- A push-button cap on the control panel of a heat press. The user presses it to set time and temperature. Heights are from the panel's outer face.
- Below it: a switch button, 3.5 mm across, with its top at -1.5 mm. It moves 0.25 mm at 1.6 N. The switch's body begins at -5 mm.
- Panel: plastic, with its inner face at -2.5 mm and a 10.6 mm hole. A film on top has a 10.4 mm hole.
- The cap must be easy to feel, must not fall out if the press is turned over, and must not jam.
- It goes in from behind, before the circuit board.
- Neighbouring keys are 19 mm away.
- 12,000 a year, three per press.

At 12,000 a year a small moulding is cheapest, so the cap is injection-moulded in ABS. Nothing fastens it: it sits loose on the switch's button and is trapped between switch and panel.

The stem is 10 mm across at the flange and 9.88 mm at the film, which leaves 0.26 mm on each side in the film's hole. It stands 1 mm above the panel, with a 0.9 mm rounded edge for the fingertip. A 12 mm flange behind the panel cannot pass the 10.6 mm hole. At rest it lies 0.5 mm below the panel's inner face, so it never holds the button down.

A blind hole, 4 mm across and 2.8 mm deep, fits over the 3.5 mm button and keeps the cap centred. Its skirt ends 0.7 mm above the switch's body, and the stroke is only 0.25 mm, so the button always bottoms first. Stem and hole are slightly tapered to leave the mould.

The model, in CadQuery:

```python
"""Key. It sits loose on the switch's button, whose top is z = 0."""

import cadquery as cq

FILM_T = 0.5
DISPLAY_T = 8
KEY_D = 10
KEY_RISE = 1
KEY_SKIRT = 2.8
KEY_FLANGE = 1.3
BOARD_Z = -FILM_T - DISPLAY_T
SWITCH_H = 7


def turned(*profile):
    """A solid of revolution about z from (radius, z) corners."""
    return cq.Workplane("XZ").polyline(profile).close().revolve(360, (0, 0, 0), (0, 1, 0))


r, top = KEY_D / 2, KEY_RISE - BOARD_Z - SWITCH_H
flange = [(r + 1, -KEY_SKIRT), (r + 1, KEY_FLANGE - KEY_SKIRT), (r, KEY_FLANGE - KEY_SKIRT)]  # caught behind the panel
key = (
    turned((0, 0), (2, 0), (2.05, -KEY_SKIRT), *flange, (r - 0.1, top), (0, top))
    .faces(">Z")
    .edges()
    .fillet(0.9)
)

result = key
```
